A toy robot's gearbox is an open tray of spur gears. This part closes it and supports the shafts' upper ends. Five go into each robot, 500,000 a year.

Interfaces, from the output axis, with z up from the tray's underside:
- The tray's rim is at z = 12.5. Its outline is a belt round circles of radius 10.5 at (0, 0), (9.64, 4.75) and (8.94, -5.98), 11.5 at (0, 9.5) and 3 at (19.6, -1).
- Tray bosses with 1.9 mm holes: (-7.7, 13) and (19.6, -1).
- Fixed 2 mm pins at (9.64, 4.75) and (8.94, -5.98) end at z = 14. The top gears on them end at z = 12.1 and 9.6, and must not climb.
- Output gear: 17.15 mm across, top face at z = 12.4. Its 5.6 mm hub turns in this part under up to 22 N and ends at z = 14.3, where a collar, pinion or rotor is pressed against it, which takes the shaft's thrust on this part and must not clamp it.

A flat plate is enough, moulded in ABS and parted on its inner face. It is 1.6 mm thick, so its outside lies at z = 14.1. That leaves 0.2 mm below the hub's end, and whatever is pressed on there can take the shaft's thrust on the plate without clamping it.

The hub runs in a 5.8 mm hole. At 22 N on 5.6 x 1.6 mm the pressure is 2.5 MPa, which greased plastic bears without a bush.

Two posts reach down to the gears and stop 0.15 mm above them. One is 0.25 mm long, the other 2.75 mm. The long one stands beside the output gear, whose teeth pass 2.17 mm from its centre. It is therefore only 3.9 mm across at the tip, which leaves 0.2 mm at its thicker root.

The pins enter 2.08 mm holes, loose enough for the plate to drop on by hand. Two 2.6 mm holes pass the screws.

The model, in FreeCAD:

```python
"""Gearbox cover."""

import math
import FreeCAD as App
import Part
from FreeCAD import Vector

DRAFT = 1
RIB_DRAFT = 0.6
PASS = 2.6
MODULE = 0.5
PINION_Z = 10
WHEEL_Z = 33
CENTRES = MODULE * (PINION_Z + WHEEL_Z) / 2
MOTOR_AT = (0, 9.5)
PIN_A_ANGLE = math.degrees(math.asin(MOTOR_AT[1] / 2 / CENTRES))
PIN_B_ANGLE = PIN_A_ANGLE - 60
PIN_A, PIN_B = [(CENTRES * math.cos(math.radians(a)), CENTRES * math.sin(math.radians(a))) for a in (PIN_A_ANGLE, PIN_B_ANGLE)]
GEARS = [(PIN_A, 2.2), (PIN_B, 4.7), (PIN_A, 7.2)]  # pin and level of the three compound gears
GEAR_L = 4.9
OUTPUT_HUB = 5.6
CASE_H = 12.5
COVER_T = 1.6
GEAR_PIN = 2
GEARBOX_L = CASE_H + COVER_T
CASE_SCREWS = [(-7.7, 13), (19.6, -1)]
CASE_DISCS = [(0, 0, 10.5), (*PIN_B, 10.5), (*CASE_SCREWS[1], 3), (*PIN_A, 10.5), (*MOTOR_AT, 11.5)]


def tan(degrees):
    return math.tan(math.radians(degrees))


def hull(discs, w, inset=0):
    """A belt at height w laid round discs (u, v, radius), given anticlockwise, drawn in by inset."""
    normals = [math.degrees(math.atan2(q[1] - p[1], q[0] - p[0]) - math.acos((p[2] - q[2]) / math.dist(p[:2], q[:2]))) for p, q in zip(discs, discs[1:] + discs[:1])]
    arcs = []
    for (u, v, radius), first, last in zip(discs, normals[-1:] + normals, normals):
        wrap = (last - first) % 360
        angles = [math.radians(first + wrap * k) for k in (0, 0.5, 1)]
        arcs.append([Vector(u + (radius - inset) * math.cos(a), v + (radius - inset) * math.sin(a), w) for a in angles])
    edges = []
    for arc, following in zip(arcs, arcs[1:] + arcs[:1]):
        edges.append(Part.Arc(*arc).toShape())
        edges.append(Part.LineSegment(arc[2], following[0]).toShape())
    return Part.Wire(edges)


def post(at, tip, root, d):
    """A round post, d across at its tip, that widens toward its root."""
    length = root - tip
    return Part.makeCone(d / 2, d / 2 + length * tan(RIB_DRAFT), length, Vector(*at, tip))


def bore(at, w0, w1, d):
    return Part.makeCylinder(d / 2, w1 - w0, Vector(*at, w0))


cover = Part.makeLoft([hull(CASE_DISCS, CASE_H), hull(CASE_DISCS, GEARBOX_L, COVER_T * tan(DRAFT))], True, True)
cover = cover.multiFuse([post(at, level + GEAR_L + 0.15, CASE_H, 3.9) for at, level in GEARS[1:]]).removeSplitter()

bores = [bore(at, level + GEAR_L, GEARBOX_L, GEAR_PIN + 0.08) for at, level in GEARS[1:]]
bores += [bore((0, 0), CASE_H, GEARBOX_L, OUTPUT_HUB + 0.2), *[bore(at, CASE_H, GEARBOX_L, PASS) for at in CASE_SCREWS]]
for hole in bores:
    cover = cover.cut(hole)

result = cover
Part.show(result)
```
